Cables of a gantry robot cross the hall floor in open-topped steel ducts, and this part closes them. A duct is 4,200 mm long and 260 mm wide outside, with walls 5 mm thick and 100 mm high. The next duct starts 4 mm beyond its end. People step on the closed duct, so allow 1 kN at any point. One person must be able to open it without tools to add or change a cable. Cement dust and sweepings should stay out. The machines built in a year have 48 ducts.

Weight settles the length. One lid over the whole duct would weigh about 40 kg, so two share it. Each is 2,099 mm long and weighs about 20 kg.

The lid is a shallow channel, sawn from cold-formed S355 section and painted. No stock channel is 270 mm wide with 20 mm sides, so the section is formed to order. After that it needs no folding or welding. Its top is 4 mm thick and spans 260 mm between the outer edges of the duct's walls. With 1 kN in the middle of a 250 mm strip, the stress is 1,000 × 260 / 4 / (250 × 4² / 6) = 98 MPa.

The skirts are 20 mm high overall, 16 mm of it below the top, and reach down outside the walls. This keeps the lid from sliding off and sweepings from getting under it. The inside is 262 mm wide, 1 mm clear on each side, so a painted lid still drops on. The section's bends have an inside radius of about 4 mm, and the lid comes to rest on them. It then lies 4 − √(4² − 3²) = 1.4 mm higher, and the skirts reach down about 14.6 mm. It lies loose, held by its weight, and lifts off by hand.

The lids only butt, with a slot of about 1 mm between the two on a duct and 5 mm at the next duct. Left open, these would let cement dust in. So each joint is covered with cloth tape 50 mm wide, across the top and down the skirts, which takes 270 + 2 × 20 = 310 mm of it. Over the wider slot, (50 − 5) / 2 = 22.5 mm of its width sticks to each lid. It peels off by hand, so a lid still opens without tools, and new tape goes on once the lid is back. Between two ducts, there is also a 4 mm slot in their floors and walls. The ducts' designer is asked to have the same tape put over it on the inside, before the cables are laid.

The part in build123d (millimetres):

```python
"""Duct lid, drawn upside down: its top lies on z = 0 and its skirts point up. The section's round bends are drawn square."""

from build123d import *

ON_BASE = (Align.CENTER, Align.CENTER, Align.MIN)
DUCT = (260, 100, 5)
DUCT_LENGTH = 4200
DUCT_LID, DUCT_LID_PLAY = (20, 4), 1  # skirt and wall


def block(size, x=0, y=0, z=0, mode=Mode.ADD):
    with Locations((x, y, z)):
        Box(*size, align=ON_BASE, mode=mode)


def lid_section(duct):
    skirt, wall = DUCT_LID
    return duct[0] + 2 * (wall + DUCT_LID_PLAY), skirt, wall


section = lid_section(DUCT)
length = DUCT_LENGTH / 2 - DUCT_LID_PLAY  # the slots between lids are covered with cloth tape

width, height, wall = section
with BuildPart() as part:
    block((length, width, height))
    block((length, width - 2 * wall, height), z=wall, mode=Mode.SUBTRACT)

result = part.part
```
